A robot's shoulder casting has an assembly opening in its sloping roof. It needs a lid that fitters can remove.

1. The roof is a milled flat, 100 mm square, tilted by 25°.
2. In it lies a 93 mm square recess with a rubber gasket, which must be pressed to 1.2 mm, flush with the flat round it.
3. Four M4 threads stand on an 82 mm square, centred on the flat.
4. Coolant runs over the roof, and IP67 applies: about 0.01 MPa from outside.
5. The lid shows, and should match the painted casting.
6. Yearly need: 800.

The lid has to press a solid gasket evenly with screws only at its corners, 82 mm apart, so stiffness matters more than strength. Water pressure is slight: over the whole recess it is 0.01 × 93² = 86 N. I take 3 mm steel sheet. A moulded lid would need its own mould and ribs to do the same.

It is a plain square of 98 mm with 8 mm corner radii. That covers the recess and bears on 2.5 mm of bare metal round it, which stops the squeeze at the right depth. It also stays 1 mm inside the milled flat on every side.

Four 4.5 mm holes take the screws. A laser cuts outline and holes in one go, with no bends and no tool to pay for. Tumbling takes off the burr, and paint matches it to the casting and keeps rust away.

The part in CadQuery (millimetres):

```python
"""Roof plate. Closes the assembly opening in the shoulder's roof."""

import cadquery as cq

CLEARANCE = {3: 3.4, 4: 4.5, 5: 5.5, 6: 6.6, 8: 9}
LID = 3
ROOF_HALF = 49
ROOF_SCREW = 41

result = (
    cq.Workplane("XY")
    .rect(2 * ROOF_HALF, 2 * ROOF_HALF)
    .extrude(LID)
    .edges("|Z")
    .fillet(8)
    .faces(">Z")
    .workplane(origin=(0, 0, LID))
    .rarray(2 * ROOF_SCREW, 2 * ROOF_SCREW, 2, 2)
    .hole(CLEARANCE[4])
)
```
